Two crank axles of a walking toy are driven from one pinion between them, and each carries one of these wheels. The axles must stay in phase. Datum: a plane 0.2 mm outside the bracket's outer face, where the wheel begins.

- Pinion: 10 teeth, module 0.5, 20 degrees, tip 6.3, root 4.3, profile shift 0.5; from 0 to 6.3 mm; its axis 15 mm to the side and 3.2 mm above.
- Ratio 5 to 1.
- Axle: smooth 2 mm steel, 0 to 0.026 under size, with a flat 0.5 mm from its axis that starts at 1.0 mm and runs to the axle's end.
- A crank begins at 8.7 mm; the second axle is 30 mm away.
- Fitted by hand from the axle's end, with no loose fastener.
- 97 rpm; up to 84 mN m when jammed.
- 100,000 a year.

Fifty teeth give the ratio. With tips 26.1 mm across, the two wheels clear each other by 3.9 mm. It is moulded in acetal, which runs dry against the steel bracket. At 84 mN m a tooth carries 6.7 N, about 22 MPa over its 1.5 mm width.

The bore is keyed to the axle's flat, so the wheel cannot slip out of phase. Its first millimetre is round; there the key begins, and it stops the wheel at the end of the flat. The key is 4.9 mm long, and a jam loads its edge to about 70 MPa for a moment, near what acetal bears.

The 4 mm hub is there for that length. Only its last 1.5 mm grips, at 1.94 mm; the rest is eased to 2.1 mm, so that a child can push it home. A nose 4 mm across and 0.4 high faces the bracket and keeps the teeth from rubbing on it.

The part in CadQuery (millimetres):

```python
"""Orange wheel. Its nose runs against the bracket; the key in its bore clocks it, and stops at the end of the axle's flat."""

from math import acos, cos, degrees, radians, sin, sqrt, tan
import cadquery as cq

GRIP_D = 1.94
EASED_D = 2.1
GRIP_L = 1.5
KEY_FLAT = 0.5  # from the axis to the flat of a 2 x 1.5 D shaft
LEAD_IN = 0.3
DRAFT = 1
MODULE, PRESSURE_ANGLE, THINNING = 0.5, 20, 0.04
WHEEL_TEETH, WHEEL_SHIFT, WHEEL_TIP_D, WHEEL_ROOT_D, WHEEL_W = 50, 0.1, 26.1, 23.8, 1.5
HUB_D, HUB_L, NOSE_D, NOSE_L = 4.6, 4, 4, 0.4
WHEEL_L = HUB_L + WHEEL_W + NOSE_L
WHEEL_SEAT = 1  # the round part of the wheel's bore, before its key


def polar(r, angle):
    return (r * cos(radians(angle)), r * sin(radians(angle)))


def gear_outline(teeth, shift, tip_d, root_d):
    """Involute teeth; the first points along +x."""
    def involute(angle):
        return degrees(tan(angle) - angle)

    alpha = radians(PRESSURE_ANGLE)
    base = MODULE * teeth / 2 * cos(alpha)
    half = (90 + degrees(2 * shift * tan(alpha) - THINNING / MODULE)) / teeth + involute(alpha)
    foot = root_d / 2
    radii = [foot + (tip_d / 2 - foot) * f * f for f in (0, 0.4, 0.6, 0.8, 1)]
    flank = [(r, half - involute(acos(base / r))) for r in radii]
    step = 360 / teeth
    outline = cq.Workplane("XY").moveTo(*polar(foot, -flank[0][1]))
    for k in range(teeth):
        mid = 360 * k / teeth
        outline = (
            outline
            .spline([polar(r, mid - a) for r, a in flank[1:]], includeCurrent=True)
            .threePointArc(polar(tip_d / 2, mid), polar(tip_d / 2, mid + flank[-1][1]))
            .spline([polar(r, mid + a) for r, a in flank[-2::-1]], includeCurrent=True)
            .threePointArc(polar(foot, mid + step / 2), polar(foot, mid + step - flank[0][1]))
        )
    return outline.close()


def keyed_section(z, d):
    """The section of a bore for an axle, with its flat toward +x."""
    y = sqrt((d / 2) ** 2 - KEY_FLAT**2)
    return (
        cq.Workplane("XY", origin=(0, 0, z))
        .moveTo(KEY_FLAT, y)
        .threePointArc((-d / 2, 0), (KEY_FLAT, -y))
        .close()
    )


def wheel_blank(teeth, shift, tip_d, root_d, hub_l):
    """The hub's end lies on z = 0."""
    hub = cq.Workplane("XY", origin=(0, 0, hub_l)).circle(HUB_D / 2).extrude(-hub_l, taper=DRAFT)
    return (
        gear_outline(teeth, shift, tip_d, root_d)
        .extrude(WHEEL_W)
        .translate((0, 0, hub_l))
        .union(hub)
    )


top = cq.Workplane("XY", origin=(0, 0, WHEEL_L))
wheel = (
    wheel_blank(WHEEL_TEETH, WHEEL_SHIFT, WHEEL_TIP_D, WHEEL_ROOT_D, HUB_L)
    .union(top.circle(NOSE_D / 2).extrude(-NOSE_L))
    .cut(top.circle(EASED_D / 2).extrude(-WHEEL_SEAT))
)
for d, depth in ((GRIP_D, WHEEL_L), (EASED_D, WHEEL_L - GRIP_L)):
    wheel = wheel.cut(keyed_section(WHEEL_L, d).extrude(-depth))

result = wheel.faces(">Z").edges(cq.selectors.RadiusNthSelector(0)).chamfer(LEAD_IN)
```
